Find the main transformer for a resonant half-bridge converter: about 197 V of square wave in, 12 V at 20.83 A out, rectified from a centre tap. It is the safety barrier between mains and output, tested at 3 kV.

Room on the board is 38 x 38 mm, and 31 mm high up to an insulating film. With the centre as origin, the board's holes are 1.5 mm in diameter. Primary: y = -15, x = -14 and -4. Secondary: y = 15, x = ±1.75, ±5.25, ±11 and ±14.5. The board is 1.6 mm thick.

Forced air passes it at up to 60 °C; keep its loss under 5 W. The resonance uses the transformer's own leakage, about 100 uH, so no separate coil is planned. We build 100,000 supplies a year, with one in each.

This is a wound part to buy from a magnetics supplier to our specification: ferrite core, 35:2:2 turns, 600 uH with 100 uH of leakage, insulated for 3.2 kV. The ratio of 17.5 brings 197 V to 11.3 V, and the resonant circuit's gain supplies the rest. The specified loss is 4 W.

It measures 35 x 35 mm and 28 mm high, which leaves 3 mm under the film. The taped winding stands out above and below the core, on a bobbin with a pin rail at the front and another at the rear. Primary and secondary pins are therefore 30 mm apart, and the barrier on the board is never tight.

The secondary's eight pins are four pairs, one pair for each winding end. Each half winding carries 20.83 x pi/4 = 16.4 A rms, so a pin takes 8.2 A. At 1.2 mm diameter that is 7 A/mm², acceptable in so short a length soldered to wide copper.

The part in CadQuery (millimetres):

```python
"""Transformer."""

import cadquery as cq

BOARD_T = 1.6
LEAD_L = BOARD_T + 1.5
TRANSFORMER_LEADS = 1.2, [(-14, -15), (-4, -15), *((x, 15) for x in (-14.5, -11, -5.25, -1.75, 1.75, 5.25, 11, 14.5))]


def leads(spec, top):
    d, places = spec
    return cq.Workplane("XY", origin=(0, 0, -LEAD_L)).pushPoints(places).circle(d / 2).extrude(LEAD_L + top)


spec = TRANSFORMER_LEADS
width = 35
length = 35
height = 28

part = cq.Workplane("XY", origin=(0, 0, 0.55 * height)).box(width, length - 6, 0.4 * height)
core = (
    cq.Workplane("XY", origin=(0, 0, 0.55 * height))
    .box(0.7 * width, 0.56 * length, 0.9 * height)
    .edges("|Y")
    .fillet(0.28 * height)
)
ends = (
    cq.Workplane("XY")
    .pushPoints([(0, s * (length / 2 - 3)) for s in (-1, 1)])
    .rect(width - 1, 6)
    .extrude(0.4 * height)
)

result = part.union(core).union(ends).union(leads(spec, 1))
```
